The outermost layer of a feeder controller's keypad is touched all day and wiped with a damp cloth in a dusty workshop.

- It must close the whole keypad area, 94 x 82 mm with R4 corners, and let displays and lamps show through.
- Eight switches lie beneath, from the keypad's centre: at x = -13.6 and 32.4, y = 2.2 and -11.6 (setting keys); and at x = ±13.6 and ±32.4, y = -26.7 (the other keys, to feel different).
- The layer below is flat and level with the switch buttons, which need 1 N over 0.25 mm.
- A 0.5 mm spacer carries both layers above the roof. It is cut away under the keys and for at least 2.3 mm round each, so that the layers can flex there.
- The roof's holes round the keys are 12.5 mm round for the setting keys and 15.5 x 13 mm for the others; a key must fit inside its hole.
- A finger must find each key by touch and press no harder than 5 N.
- 3,000 a year; small tools only.

One film without holes keeps dust and water out without seals. It is clear polycarbonate, 0.254 mm thick, with a hard coat against wiping. Polycarbonate forms well when hot, so the keys are embossed in the film itself and the outline is trimmed afterwards.

Each key stands only 0.2 mm proud, with rims sloping at 45 degrees. That is enough to feel, and it stretches the film little. The underside follows the same shape, so the film thins only on the sloping rims. A press first closes this 0.2 mm and then moves the switch by 0.25 mm.

Setting keys are 11.5 mm round and the others 14.3 x 11.7 mm, which the finger can tell apart. Both clear their roof holes by at least 0.5 mm a side. The film adds to the switch's 1 N; I expect up to 3.8 N in all, to be tested.

The part in FreeCAD (millimetres):

```python
"""Overlay."""

import FreeCAD as App
import Part
from FreeCAD import Vector

CHANNELS = (-23, 23)
OVERLAY, EMBOSS = (94, 82, 4), 0.2
FILM = 0.254
ROUND_KEY = 11.5
SQUARE_KEY = (14.3, 11.7, 1.2)
KEY_X = 9.4
ROUND_KEYS = [(x + KEY_X, y) for x in CHANNELS for y in (2.2, -11.6)]
SQUARE_KEYS = [(x + side * KEY_X, -26.7) for x in CHANNELS for side in (-1, 1)]


def rounded_rectangle(width, height, radius, z=0):
    """A centred rectangular wire with round corners, at height z."""
    x, y = width / 2 - radius, height / 2 - radius
    corners = [(x, y, 0), (-x, y, 90), (-x, -y, 180), (x, -y, 270)]
    arcs = [
        Part.makeCircle(radius, Vector(cx, cy, z), Vector(0, 0, 1), angle, angle + 90)
        for cx, cy, angle in corners
    ]
    edges = []
    for arc, following in zip(arcs, arcs[1:] + arcs[:1]):
        start = arc.valueAt(arc.LastParameter)
        end = following.valueAt(following.FirstParameter)
        edges += [arc, Part.makeLine(start, end)]
    return Part.Wire(edges)


def key_pillows(z):
    """The eight embossed keys, standing on height z."""
    radius = ROUND_KEY / 2
    pillows = [
        Part.makeCone(radius, radius - EMBOSS, EMBOSS, Vector(x, y, z))
        for x, y in ROUND_KEYS
    ]
    # The sides lean in at 45 degrees, so the top is inset by the height
    width, height, corner = SQUARE_KEY
    base = rounded_rectangle(width, height, corner, z)
    top = rounded_rectangle(
        width - 2 * EMBOSS, height - 2 * EMBOSS, corner - EMBOSS, z + EMBOSS
    )
    square = Part.makeLoft([base, top], True, True)
    pillows += [square.translated(Vector(x, y, 0)) for x, y in SQUARE_KEYS]
    return pillows


def film(outline, thickness):
    return Part.Face(rounded_rectangle(*outline)).extrude(Vector(0, 0, thickness))


overlay = film(OVERLAY, FILM)
overlay = overlay.multiFuse(key_pillows(FILM))
overlay = overlay.cut(key_pillows(0))

result = overlay.removeSplitter()
Part.show(result)
```
